A 130 g diaphragm pump lies on its side in a tabletop unit and must be held down without passing its shake to the case. Its head is 38 mm across and wears a sponge-rubber sleeve with a 4 mm wall, 28 mm long. A cradle in the base already supports it from below, at a radius of 21.8 mm from the pump's axis.

Design the piece that closes over the top. Take the pump's axis as datum. Two screw bosses, 5.8 mm across, stand at 27.5 mm on either side, with their tops 14 mm below the axis. They take 2.9 mm tapping screws. The sleeve should end up squeezed by about 30% all round. The air inside may reach 60 °C. We build 20,000 units a year.

At 30% squeeze the 4 mm sponge is 2.8 mm thick, so the inside of the arch has a radius of 19 + 2.8 = 21.8 mm, the same as the cradle. The screws pull the feet down onto the bosses, and that sets the squeeze without any judgement by the assembler.

I make it in ABS, 2 mm thick throughout and 12 mm wide at the feet, well inside the sleeve's 28 mm. Below the crown the legs spread by 3° a side. The part then leaves a plain open-and-shut mould with no slide, and the wider mouth helps the arch over the sleeve before it is squeezed. The price is that the sleeve doesn't get its 30% all round: below the axis the straight legs draw away from it, the squeeze is gone about 6 mm down, and from there to the cradle the sponge is free. The pump is still gripped from above, from below and, at the height of its axis, from both sides, but that falls short of the brief. The cradle must change, as an arch that closed in below the axis wouldn't go down over the pump: at each end of the clamp, where 8 mm of the sleeve stands out, the cradle's sides must rise to the height of the axis, at the same radius of 21.8 mm. At the feet the legs' outer faces are 24.6 mm from the axis, just at the inner edge of the bosses.

The ears run out to 31.4 mm, which leaves material round the 3.3 mm screw holes. Their corners are rounded 3 mm.

The model, in CadQuery:

```python
"""Pump clamp. Screwed down, it squeezes the pump's sleeve into the cradle."""

import math
import cadquery as cq

DRAFT = 1
SHUT_OFF = 3  # the lean of an edge along which two mould halves shut on each other
BOSS_D = 5.8
CLEARANCE_HOLE = 3.3
PUMP_Z = 27
HEAD_D = 38
SLEEVE_WALL = 4
SQUEEZE = 0.3
PUMP_SEAT = HEAD_D / 2 + SLEEVE_WALL * (1 - SQUEEZE)
CLAMP_W = 12
CLAMP_T = 2
CLAMP_EAR = 27.5
MOUNT_Z = 13  # top of the two screw bosses; like PUMP_Z, a height above the table


def arch(radius):
    """Over the pump's axis, with legs that spread as they go down past the bosses."""
    drop, lean = PUMP_Z - MOUNT_Z + 1, math.radians(SHUT_OFF)
    spread = radius / math.cos(lean) + drop * math.tan(lean)
    x, z = radius * math.cos(lean), radius * math.sin(lean)
    return (
        cq.Workplane("XZ")
        .moveTo(spread, -drop)
        .lineTo(x, z)
        .threePointArc((0, radius), (-x, z))
        .lineTo(-spread, -drop)
        .close()
        .extrude(4 * CLAMP_W, both=True)
    )


reach, feet = CLAMP_EAR + BOSS_D / 2 + 1, cq.Plane.XY(origin=(0, 0, MOUNT_Z - PUMP_Z))
outline = (
    cq.Workplane(feet)
    .placeSketch(cq.Sketch().rect(2 * reach, CLAMP_W).vertices().fillet(3))
    .extrude(2 * PUMP_Z, taper=DRAFT)
)
clamp = (
    cq.Workplane(feet)
    .box(2 * reach, 2 * CLAMP_W, CLAMP_T, centered=(True, True, False))
    .union(arch(PUMP_SEAT + CLAMP_T))
    .cut(arch(PUMP_SEAT))
    .intersect(outline)
    .copyWorkplane(cq.Workplane("XY"))
    .rarray(2 * CLAMP_EAR, 1, 2, 1)
    .hole(CLEARANCE_HOLE)
)

result = clamp
```
